Please design the earth contact for the supply end of a 125 V site connector. It grips the plug's 7 mm pin in front and clamps a conductor of 1.5 to 4 mm² behind. Stations in mm run forward from the cover plate that stops it from moving back.

- Mouth rim at 46.5. The contact starts 12 behind the rim, since the live ones start at 20 and earth must lead. The pin's tip can reach station 7.
- Carrier tube: bore 10.2, from station 2.2 forward. The contact must float in it to follow the pin. Between plate and tube the room is 13.9 across.
- Cover: 9.3 hole, then a chamber back to −19.5 with a 6.5 wide slot on one side for screw heads and screwdriver.
- A strip spring, 0.3 thick and 4 wide, closes the grip. Fitted, it measures 8.9 inside.

Keep it under 2 A/mm² at 20 A. It works in damp air. Our lathe has no driven tools. We need 50,000 a year.

One turned piece does both jobs, so there is no joint between grip and terminal. Brass C360 cuts freely and conducts well enough; nickel plating protects it in damp air. The slits, cross holes and threads follow in later set-ups, as the lathe has no driven tools.

A collar 12 mm across and 2 mm thick floats in the 2.2 mm gap. The 9.5 mm tube has 0.35 mm a side in its bore, so it can follow the pin.

Four slits, 0.8 mm wide and 20 mm long, make four tines. They grip on a short 6.8 mm land; behind it the bore opens to 7.2 mm and clears the pin. The spring lies in a groove 0.3 mm deep. There the section is π(4.45² − 3.6²) − 4 × 0.8 × 0.85 = 18.8 mm², or 1.1 A/mm² at 20 A.

The 9 mm terminal has a 3.6 mm wire bore, 14 mm deep. Two M3.5 screws press the wire on flat anvils, through at least 2.7 mm of thread.

The part in build123d (millimetres):

```python
"""Earth sleeve. z = 0 is the collar's rear face, 0.1 ahead of the cover plate's front, where the brief's stations start.
MOUTH counts from the plate's rear, 2.5 further back."""

from math import radians, tan
from build123d import *

WALL = 2.5
LINE_PIN = 5
EARTH_PIN = 7
PIN_ROOM = 39.5
SETBACK = {LINE_PIN: 20, EARTH_PIN: 12}  # from the rim to each sleeve: earth makes first
MOUTH = 49
TINE_WALL, GRIP_UNDER, DRILL_UNDER, RELIEF_OVER, LAND_L = 1.25, 0.2, 0.4, 0.2, 2.5
SLIT_W, SLIT_L = 0.8, {LINE_PIN: 17.5, EARTH_PIN: 20}
COLLAR_D, COLLAR_T, FLOAT = {LINE_PIN: 11, EARTH_PIN: 12}, 2, 0.1
TERMINAL_D, TERMINAL_L, WIRE_BORE, WIRE_DEPTH = 9, 17.5, 3.6, 14
TAP_END = -0.9
TERMINAL_M = 3.5
TERMINAL_PITCH = 0.6
TERMINAL_SCREWS = (-6.5, -13.5)
TAP_DRILL = TERMINAL_M - TERMINAL_PITCH
CLIP_T = 0.3
CLIP_W = 4
CLIP_BACK = 1.5
SLEEVE_Z = WALL + FLOAT


def turned(points, mode=Mode.ADD, arc=360, start=0):
    """Revolves an outline of (radius, z) about z."""
    with BuildSketch(Plane.XZ.rotated((0, 0, start))) as outline:
        Polygon(*points, align=None)
    revolve(outline.sketch, Axis.Z, arc, mode=mode)


def sleeve_r(pin):
    return pin / 2 + TINE_WALL


def sleeve_l(pin):
    return MOUTH - SETBACK[pin] - SLEEVE_Z


pin = EARTH_PIN

r, top, collar_r, terminal_r = sleeve_r(pin), sleeve_l(pin), COLLAR_D[pin] / 2, TERMINAL_D / 2
grip_r, relief_r, bottom = (pin - GRIP_UNDER) / 2, (pin + RELIEF_OVER) / 2, MOUTH - PIN_ROOM - SLEEVE_Z
drill_r, wire_r, wire_end, tip = (pin - DRILL_UNDER) / 2, WIRE_BORE / 2, WIRE_DEPTH - TERMINAL_L, tan(radians(20))
with BuildPart() as part:
    turned([(0, wire_end + wire_r * tip), (wire_r, wire_end), (wire_r, 0.4 - TERMINAL_L), (wire_r + 0.4, -TERMINAL_L),
            (terminal_r - 0.4, -TERMINAL_L), (terminal_r, 0.4 - TERMINAL_L), (terminal_r, 0), (collar_r, 0), (collar_r, COLLAR_T),
            (r, COLLAR_T), (r, top - 0.4), (r - 0.4, top), (grip_r + 0.5, top), (grip_r, top - 0.5), (grip_r, top - LAND_L),
            (relief_r, top - LAND_L - 1), (relief_r, bottom), (drill_r, bottom), (drill_r, bottom - 0.5), (0, bottom - 0.5 - drill_r * tip)])
    front, back = top - CLIP_BACK + FLOAT, top - CLIP_BACK - CLIP_W - FLOAT
    turned([(r - CLIP_T, back), (r, back), (r, front), (r - CLIP_T, front)], Mode.SUBTRACT)
    with BuildSketch(Plane.XY.offset(top)):
        for angle in (0, 90):
            Rectangle(3 * r, SLIT_W, angle)
    extrude(amount=-SLIT_L[pin], mode=Mode.SUBTRACT)
    for d, floor in (TAP_DRILL, -wire_r), (TERMINAL_M, TAP_END):  # a flat anvil lies under each screw
        with BuildSketch(Plane.YZ.offset(floor)):
            with Locations(*((0, z) for z in TERMINAL_SCREWS)):
                Circle(d / 2)
        extrude(amount=TERMINAL_D, mode=Mode.SUBTRACT)

result = part.part
```
